- Trim ring round the infrared window in a toy robot's chest. It should look like bright metal.
- Datum: the flat floor of its seat, on the window's axis.
- Seat: a round recess 7.6 mm across in the chest's curved skin, 0.8 mm deep at the centre. Its floor has a 5.2 mm hole.
- A keyway 1.0 mm wide and 1.0 mm deep runs in that floor from the hole down to 3.7 mm below the axis. Nothing else uses it.
- Window: 5.0 mm across, standing through the hole to 1.8 mm above the floor. The ring must not touch it.
- Load: fingers only. It must not come off or have a sharp edge.
- Nothing may hold the ring off its seat, moulding marks included.
- 200,000 a year.

The seat and the window leave little choice of plan: 7.4 mm outside and 5.2 inside give 0.1 mm of room all round each. I make it 1.8 mm high, so that its face ends level with the window. The outer edge is rounded by 0.7 mm and the inner by 0.3, which leaves nothing sharp.

It is moulded in ABS, sprayed silver, and cemented on its flat back, which stays bare of paint. The gate is the real problem on so small a ring. On the face it would show, and on the back it would lift the ring. I put it on a peg 0.8 mm across and 0.4 long behind the ring, 3.2 mm from the axis. The peg drops into the keyway, which is 1.0 deep, so the gate's mark hangs free there.

CAD program (CadQuery, mm):

```python
"""Small ring. Z runs out of the chest from the seat's floor, and -Y points to the robot's feet."""

import cadquery as cq

PLAY = 0.1  # round what only lies in its seat
RING_PEG_D, RING_PEG_L = 0.8, 0.4  # on the back of the ring: it takes the gate, whose mark stands free in a keyway of the seat
RING_PEG_IN = RING_PEG_D / 2 + PLAY
SMALL_D = 7.4
WINDOW_D = 5.2
SMALL_FRONT = -17
SMALL_SEAT = -15.2


def bezel(outer_d, inner_d, height):
    """A ring with a rounded face, standing on its seat."""
    width = (outer_d - inner_d) / 2
    outer_r, inner_r = outer_d / 2, inner_d / 2
    outer_round, inner_round = 0.65 * width, 0.25 * width
    ring = (
        cq.Workplane("XZ")
        .moveTo(inner_r, 0)
        .lineTo(outer_r, 0)
        .lineTo(outer_r, height - outer_round)
        .tangentArcPoint((outer_r - outer_round, height), relative=False)
        .lineTo(inner_r + inner_round, height)
        .tangentArcPoint((inner_r, height - inner_round), relative=False)
        .close()
        .revolve(360, (0, 0, 0), (0, 1, 0))
    )
    peg = (
        cq.Workplane("XY")
        .center(0, RING_PEG_IN - outer_r)
        .circle(RING_PEG_D / 2)
        .extrude(-RING_PEG_L)
    )
    return ring.union(peg)


result = bezel(SMALL_D, WINDOW_D, SMALL_SEAT - SMALL_FRONT)
```
